Back wall of a tugger's cabinet, seen from behind: x from the centreline, heights from the floor, depth forward from its outer face. 200 a year.
- It closes the back from the deck at 224 to the top at 1,110.
- Posts with M5 threads at x ±225, heights 270, 670 and 1,050.
- Plastic side covers wrap the corners: inner radius 76.5 about x ±240, depth 75.5, ending at depth 33. No gap may show.
- A 350 mm wide battery slides out at deck level, and electrics up to 870 are serviced from here.
- The door is 420 wide, from 225 to 877, with M5 screws at x ±198, heights 310, 570 and 830.
- A 92 mm fan (holes 82.5 square) at (110, 985), a speaker (holes 62 square) at (-110, 985), a 22 mm charging socket at (-28, 1,000).

The wall carries little more than its door, a fan and a speaker, so 1.5 mm DC01 sheet is enough, laser cut and powder coated.

Both side edges are rolled through 60 degrees at an outer radius of 75.5 mm. They run 1 mm inside the plastic covers and end at depth 38, about 5 mm past the covers' edges, so no gap shows. The roll also stiffens the 55 mm strips beside the door.

The door opening is 370 mm wide and reaches from the bottom edge to 862. With no sill, the battery slides through it at deck level. The door laps it by 25 mm at the sides and 15 at the top, and screws into clinch nuts, since the sheet is too thin for threads.

The fan blows through nine slots and the speaker through six, all 5 mm wide.

The model, in CadQuery:

```python
"""Rear wall. Drawn as seen from behind: x across, y the height above the floor, z rearward from its outer face.
Only FAN and SPEAKER are given as seen from the front; their x changes sign where they are cut."""

import math
import cadquery as cq


def sin(degrees):
    return math.sin(math.radians(degrees))


def cos(degrees):
    return math.cos(math.radians(degrees))


def both(spots):
    """The spots, then their mirror images across x = 0."""
    return [*spots, *[(-x, *rest) for x, *rest in spots]]


def grid(wide, high, x=0, y=0):
    return [(x + i * wide / 2, y + k * high / 2) for i in (1, -1) for k in (1, -1)]


CLEAR = {3: 3.4, 4: 4.5, 5: 5.5, 6: 6.6, 8: 9, 10: 11, 12: 13.5}
CLINCH = {3: (4.2, 6.3, 1.5), 4: (5.4, 7.9, 2), 5: (6.4, 8.7, 2)}  # self-clinching nuts: hole, body and its height
PANEL_HOLE = 22.3
DECK_Z, DECK_T = 214, 10
DECK_TOP = DECK_Z + DECK_T
HALF = 320
CORNER_R = 80
CABINET_TOP = 1112
HOOD_INSET = 4.5
TOP_T = 2
REAR_T = 1.5
FRAME_TOP = CABINET_TOP - TOP_T
REAR_POST_X = 225
REAR_WRAP, REAR_SCREW_ZS = 60, (270, 670, 1050)
DOOR_OPENING = (370, 862)
DOOR_SCREWS = both([(198, z) for z in (310, 570, 830)])
FAN = (-110, 985)
FAN_PITCH = 82.5
SPEAKER = (110, 985)
SPEAKER_PITCH = 62
CHARGE_SOCKET = (-28, 1000)  # in the rear wall, for a robot that is flat


def window(spots, wide, high, radius):
    """Rounded openings."""
    return cq.Sketch().push(spots).rect(wide, high).reset().vertices().fillet(radius).reset()


REAR_SCREWS = both([(REAR_POST_X, z) for z in REAR_SCREW_ZS])

radius, flat = CORNER_R - HOOD_INSET, HALF - CORNER_R
inner = radius - REAR_T


def bend(side, r, angle):
    """A point on the wrapped corner, at an angle from the flat."""
    return (side * (flat + r * sin(angle)), r * cos(angle) - radius)


wall = (
    cq.Workplane("XZ", origin=(0, DECK_TOP, 0))
    .moveTo(-flat, 0)
    .lineTo(flat, 0)
    .threePointArc(bend(1, radius, REAR_WRAP / 2), bend(1, radius, REAR_WRAP))
    .lineTo(*bend(1, inner, REAR_WRAP))
    .threePointArc(bend(1, inner, REAR_WRAP / 2), (flat, -REAR_T))
    .lineTo(-flat, -REAR_T)
    .threePointArc(bend(-1, inner, REAR_WRAP / 2), bend(-1, inner, REAR_WRAP))
    .lineTo(*bend(-1, radius, REAR_WRAP))
    .threePointArc(bend(-1, radius, REAR_WRAP / 2), (-flat, 0))
    .close()
    .extrude(-(FRAME_TOP - DECK_TOP))
)

for opening in (
    window([(0, DOOR_OPENING[1] / 2)], *DOOR_OPENING, 12),
    window([(-FAN[0] + x, FAN[1]) for x in range(-32, 33, 8)], 5, 68, 2.4),
    window([(-SPEAKER[0] + x, SPEAKER[1]) for x in range(-20, 21, 8)], 5, 46, 2.4),
):
    wall = wall.cut(cq.Workplane("XY").placeSketch(opening).extrude(100, both=True))

wall = (
    wall.copyWorkplane(cq.Workplane("XY"))
    .pushPoints(
        grid(FAN_PITCH, FAN_PITCH, -FAN[0], FAN[1]) + grid(SPEAKER_PITCH, SPEAKER_PITCH, -SPEAKER[0], SPEAKER[1])
    )
    .hole(CLEAR[4])
    .pushPoints([CHARGE_SOCKET])
    .hole(PANEL_HOLE)
    .pushPoints(REAR_SCREWS)
    .hole(CLEAR[6])
    .pushPoints(DOOR_SCREWS)
    .hole(CLINCH[5][0])
)

result = wall
```
